On our headphones each earpiece hangs on a stem that slides through a bore in the headband's post. Your part closes the stem's upper end and keeps it from dropping out.

The stem is two half-round aluminium wires, flat to flat, 4.5 mm across together and slightly narrower at the very end. It enters your part by 7 mm, measured from the face that lands on the post, and both wires must be held. A small cross hole near their end is there for you to use. The post is an 8 mm cylinder, lying across the stem, with a 4.5 mm bore.

A tug on the cord can pull with 50 N. The part stands beside the wearer's temple, gets pinched between finger and thumb, and must show the customer's red. Yearly need: 40,000.

A coloured part that covers two wire ends suits an injection moulding in red ABS, glued on with epoxy. The bore is plain, 4.6 mm at the mouth and 7.2 mm deep, with half a degree of draft. The glue wets about 90 mm² of wire, so 50 N means 0.6 MPa, and it also keys into the wires' cross hole.

The mouth is 7 mm across, well over the post's 4.5 mm bore, so it cannot follow the stem through.

From there the outside widens to about 8.4 mm near the top, which gives the fingers something to pull against. The mould parts at that widest rim, and both sides draw from it. A 1.3 mm dome closes the top, and all outer edges are rounded, as the tip sits against hair. Overall it is 9.5 mm long.

The model, in FreeCAD:

```python
"""Stem tip."""

from math import asin, cos, radians, sin, tan

import FreeCAD as App
import Part
from FreeCAD import Vector

TIP_D, TIP_MOUTH_D, TIP_L, TIP_DOME, TIP_EDGE_R = 8.5, 7, 9.5, 1.3, 0.6
TIP_BORE = 4.6
TIP_BORE_L = 7.2

rim = TIP_L - TIP_DOME
dome_r = ((TIP_D / 2) ** 2 + TIP_DOME**2) / (2 * TIP_DOME)
dome_mid = asin(TIP_D / 2 / dome_r) / 2  # half the angle from the axis to the rim

sides = Part.makePolygon([
    Vector(0, 0, TIP_L),
    Vector(0, 0, TIP_BORE_L),
    Vector(TIP_BORE / 2 - TIP_BORE_L * tan(radians(0.5)), 0, TIP_BORE_L),
    Vector(TIP_BORE / 2, 0, 0),
    Vector(TIP_MOUTH_D / 2, 0, 0),
    Vector(TIP_D / 2, 0, rim),
])
dome = Part.Arc(
    Vector(TIP_D / 2, 0, rim),
    Vector(dome_r * sin(dome_mid), 0, TIP_L - dome_r * (1 - cos(dome_mid))),
    Vector(0, 0, TIP_L),
).toShape()
profile = Part.Face(Part.Wire(sides.Edges + [dome]))
tip = profile.revolve(Vector(0, 0, 0), Vector(0, 0, 1), 360)

mouth = min(tip.Faces, key=lambda f: f.CenterOfMass.z)
tip = tip.makeFillet(0.3, mouth.Edges)
rim_edges = [e for e in tip.Edges if abs(e.CenterOfMass.z - rim) < 0.01]
tip = tip.makeFillet(TIP_EDGE_R, rim_edges)

result = tip
Part.show(result)
```
